- Takes over the arc from a breaker's opening contact and leads it into a stack of steel plates.
- Datum: case centre at the rail face; x forward, y up, widths about the middle.
- The open contact's tip stands at about (20, 14).
- The stack's rear plate has its face at x 4.5, from y −5.5 down to −19. The case wall behind is at x 2.3.
- Ceramic side plates stand 11.2 apart up to y 17. A plastic wall begins at x 18.4, y 17.5.
- Connects to the underside of a steel frame at y 25.75, 13 wide. A terminal plate, 6.8 wide, already lies in the middle of that underside.
- A live blade, 6.8 wide, crosses at y 21.2 to 21.8 and rises when hot. Don't touch it.
- Current only during an arc: up to 4,500 A for some 5 ms.
- 2,000,000 a year.

An arc root moves well along smooth copper, so this is one bent strip of copper, 0.8 mm thick, with 1.6 mm inside radii and no joint on its way.

**Way.** It stands about 2 mm behind the open contact's tip, slopes down to the rear and then runs beside the first plate as far as y −17. There it leaves 1.3 mm to the plate.

**Width.** It is 11 mm between the ceramic plates. Above y 17.8 it widens to 13 mm to reach the frame's edges.

**Fork.** From y 19.9 up, a slot 8.4 mm wide lets the blade through with 0.8 mm each side. The two prongs, 2.3 mm wide, turn back under the frame beside the terminal plate and are brazed there.

The prongs are the weakest section, 2 x 2.3 x 0.8 = 3.7 mm². At 4,500 A for 5 ms they warm by about 40 K.

A progressive die pierces, trims and bends it.

The model, in build123d:

```python
"""Arc runner."""

from build123d import *

DRAFT = 0.6
END = 41
STRIP_W = 11
RUNNER_END = -17
FRAME_Y = 25.75
FRAME_W = 13
RUNNER_T, RUNNER_R, RUNNER_WIDENS, RUNNER_SLOT = 0.8, 1.6, 17.8, (19.9, 8.4)  # its forked end straddles the live blade and lies under the frame
RUNNER = [(2.8, RUNNER_END), (2.8, 2), (17.5, 11), (17.5, FRAME_Y - RUNNER_T / 2), (12, FRAME_Y - RUNNER_T / 2)]


def outline(points):
    """A flat face through corners (x, y) or (x, y, radius)."""
    with BuildSketch() as sketch:
        with BuildLine():
            Polyline([p[:2] for p in points], close=True)
        make_face()
        for x, y, radius in (p for p in points if len(p) == 3):
            fillet(sketch.vertices().sort_by_distance((x, y, 0))[0], radius)
    return sketch.sketch


def block(x0, y0, x1, y1):
    return outline([(x0, y0), (x1, y0), (x1, y1), (x0, y1)])


def rise(z0, z1, *sketches, mode=Mode.ADD, draft=DRAFT):
    """Extrudes the sketches from z0 to z1 into the part being built, narrowing by the draft."""
    solids = [Solid.extrude(face.moved(Pos(Z=z0)), (0, 0, z1 - z0)) for sketch in sketches for face in sketch.faces()]
    if draft:
        start = Plane((0, 0, z0), z_dir=(0, 0, z1 - z0))
        solids = [s.draft([f for f in s.faces() if abs(f.normal_at().Z) < 0.5], start, draft) for s in solids]
    add(solids, mode=mode)


def sink(z0, z1, *sketches, draft=DRAFT):
    rise(z0, z1, *sketches, mode=Mode.SUBTRACT, draft=draft)


def strip(path, thickness, width, radius):
    """Strip of one width, bent along its middle line."""
    with BuildPart() as part:
        with BuildLine() as line:
            FilletPolyline(path, radius=radius + thickness / 2)
        with BuildSketch(Plane(path[0], x_dir=(0, 0, 1), z_dir=Vector(path[1]) - Vector(path[0]))):
            Rectangle(width, thickness)
        sweep(path=line.wire())
    return part.part


with BuildPart() as runner:
    add(strip(RUNNER, RUNNER_T, FRAME_W, RUNNER_R))
    for s in (1, -1):
        sink(s * STRIP_W / 2, s * FRAME_W, block(0, -END, 20, RUNNER_WIDENS), draft=0)
    sink(-RUNNER_SLOT[1] / 2, RUNNER_SLOT[1] / 2, block(0, RUNNER_SLOT[0], 20, END), draft=0)

result = runner.part
```
